- Side member on the nose side of a short roller lane; it carries one end of every roller.
- Datum: middle of the roller row (x), foot of the outer face (z).
- Rollers: six 11 mm hexagon axles, 133 mm apart, z 114; up to 120 N each.
- One, at x 66.5, drives: 6 N·m peak, held by a plate on two M4 screws 38 mm apart.
- Frame below and, on the front lane only, a guide rail on top at z 180: M8 at x ±295, 23 mm outside the face.
- Closed end, x -390: cover on M8 at z 55 and 135, also 23 mm out.
- Cross parts inside: M6 at x 272 and 345, z 53, and at x -342, z 36.
- Outside: driver card, M3 at x -325 and -155, z 62; cable clips, M3 at x 100 and 228, z 55; motor lead at (-228, 106).
- 300 a year.

Strength is no issue: 120 N an axle on a 180 mm high web stresses it by a few MPa at most. What counts is holding six axles in line and giving many small parts a place.

I take 3 mm S235, laser-cut, so that all the hexagon holes come from one set-up. They are 11.3 mm across flats, and stop the axles from turning. An M3 thread gets six turns in this sheet. For the torque plate, 6 N·m over 38 mm puts 158 N on each screw, so those go into pressed-in M4 nuts.

Flanges of 38 mm on all four sides point outward. This leaves the inner face flat for the rollers and cross parts, and puts every M8 screw where a spanner reaches it. The flanges end 8 mm short of the corners, which needs no corner welds.

The lead's hole is 12 mm, for a grommet. Powder coating follows, with the threads masked.

The model, in OpenSCAD:

```openscad
// Lane channel.

$fn = 96;

FRAME_X = 295;
LANE_END = 390;
LANE_T = 3;
LANE_H = 180;
LANE_FLANGE = 38;
FLANGE_HOLE = 23;
ROLLERS = 6;
ROLLER_PITCH = 133;
ROLLER_Z = 114;
MOTOR_ROLLER = 3;
HEX = 11;
ROLLER_X = [for (k = [0 : ROLLERS - 1]) (k - (ROLLERS - 1) / 2) * ROLLER_PITCH];
FILLER_SCREW = [-342, 36];
END_SCREW_Z = [55, 135];
TORQUE_SCREWS = 38;
CARD_X = -240;
CARD_Z = 62;
CARD_EARS = 170;
CLIP_X = [100, 228];
CLIP_Z = 55;
WEB_WAY = [-228, 106];
WEB_HOLE = 12;
TIE_SCREW_X = [272, 345];
TIE_SCREW_Z = 53;
CLEAR_6 = 6.6;
CLEAR_8 = 9;
CLINCH_4 = 5.4;  // hole
SIDES = [-1, 1];
eps = 0.1;

TORQUE_HOLES = [for (s = SIDES) ROLLER_X[MOTOR_ROLLER] + s * TORQUE_SCREWS / 2];
CARD_HOLES = [for (s = SIDES) CARD_X + s * CARD_EARS / 2];
RELIEF = 2 * LANE_T + 2;  // a flange ends this far from a corner
open_end = 1;
fixings = [
    [CLINCH_4, [for (x = TORQUE_HOLES) [x, ROLLER_Z]]],
    [3, concat([for (x = CARD_HOLES) [x, CARD_Z]], [for (x = CLIP_X) [x, CLIP_Z]])],
    [WEB_HOLE, [WEB_WAY]]
];

// A rounded block that runs out past the flange ends.
module block(width, inset, r) {
    offset(r = r) offset(delta = -r)
        translate([-2 * LANE_FLANGE, inset])
            square([2 * LANE_FLANGE + LANE_T - inset, width - 2 * inset]);
}

// The section of a bent sheet: a web at +x with a flange at each end.
module bent(width) {
    intersection() {
        translate([-LANE_FLANGE, 0]) square([LANE_FLANGE + LANE_T, width]);
        difference() {
            block(width, 0, 2 * LANE_T);
            block(width, LANE_T, LANE_T);
        }
    }
}

module web_holes() {
    for (x = ROLLER_X)
        translate([x, ROLLER_Z])
            circle((HEX + 0.3) / 2 / cos(30), $fn = 6);  // 11 mm hexagon axles
    for (x = TIE_SCREW_X)
        translate([open_end * x, TIE_SCREW_Z]) circle(d = CLEAR_6);
    translate([open_end * FILLER_SCREW[0], FILLER_SCREW[1]]) circle(d = CLEAR_6);
    for (f = fixings, p = f[1])
        translate(p) circle(d = f[0]);
}

module channel() {
    difference() {
        union() {
            rotate([90, 0, 90])
                linear_extrude(2 * (LANE_END - RELIEF), center = true)
                    bent(LANE_H);
            translate([LANE_END, 0, RELIEF])
                rotate(90)
                    linear_extrude(LANE_H - 2 * RELIEF)
                        bent(2 * LANE_END);
        }
        translate([0, LANE_T + eps, 0])
            rotate([90, 0, 0])
                linear_extrude(LANE_T + 2 * eps)
                    web_holes();
        for (s = SIDES)
            translate([s * FRAME_X, -FLANGE_HOLE, -eps])
                cylinder(d = CLEAR_8, h = LANE_H + 2 * eps);
        for (z = END_SCREW_Z)
            translate([-LANE_END - eps, -FLANGE_HOLE, z])
                rotate([0, 90, 0])
                    cylinder(d = CLEAR_8, h = 2 * (LANE_END + eps));
    }
}

channel();
```
